This is the upper end stop for a slide that a lead screw drives up and down on smooth 20 mm titanium rods. The slide's PVC bridge comes up against two of these stops, one on each of two rods, and the controller takes that as its zero.

The stop's height is found at assembly, when the flaps below have just shut, so it must be adjustable along the rod and then stay put. The bridge's bore is 20.6 mm across. Beside the rod, a column's face stands 25 mm from the rod's axis.

Homing is done gently, but if the drive runs in at full force it gives 2,000 N, or 1,000 N a stop. All of it is under seawater, down to 6,000 m. Make 16 a year.

Since the height is only known at assembly, the stop is a collar with a set screw and needs no groove or hole in the rod. It is turned from titanium grade 2, like the rod, so there is no corrosion between the two.

The bore is 20.2 mm, with a lead-in at each end, and slides freely on the rod. The outside is 36 mm, which stays 7 mm clear of the column and gives the bridge a ring of about 665 mm² to meet. At 1,000 N the PVC sees 1.5 MPa.

One M6 hole is tapped at mid-height of the 20 mm length. The wall is 7.9 mm, so an 8 mm set screw ends about flush. Tightened to some 3,000 N, it holds 2 × 0.3 × 3,000 = 1,800 N by friction at its tip and at the opposite side of the bore.

The model, in build123d:

```python
"""Home collar. Set on a guide rod so that the bridge meets it just as the flaps shut. The lift homes against it at a third of its current."""

from build123d import *

GUIDE_D = 20
STROKE_COLLAR_D = 36
HOME_COLLAR_H = 20
LEAD = 0.5  # the lead-in of bores and shaft ends
UP = (Align.CENTER, Align.CENTER, Align.MIN)


def drill(at, along, d, depth, lead=0):
    """A plain hole in the piece that is being built; `lead` chamfers its mouth."""
    with Locations(Plane(at, z_dir=along)):
        Cylinder(d / 2, depth, align=UP, mode=Mode.SUBTRACT)
        if lead:
            Cone(d / 2 + lead, d / 2, lead, align=UP, mode=Mode.SUBTRACT)


def half_section(*points):
    """Half the section of a turned piece, as (radius, z), to revolve about Z."""
    with BuildSketch(Plane.XZ) as section:
        with BuildLine():
            Polyline(*points, close=True)
        make_face()
    return section.sketch


def turned(*points):
    with BuildPart() as piece:
        revolve(half_section(*points), Axis.Z)
    return piece.part


def bush(d, bore, length):
    """A ring with a lead-in at each end of its bore."""
    r = bore / 2
    return turned((r + LEAD, 0), (d / 2, 0), (d / 2, length), (r + LEAD, length), (r, length - LEAD), (r, LEAD))


with BuildPart() as collar:
    add(bush(STROKE_COLLAR_D, GUIDE_D + 0.2, HOME_COLLAR_H))
    drill((0, 0, HOME_COLLAR_H / 2), (1, 0, 0), 6, STROKE_COLLAR_D)

result = collar.part
```
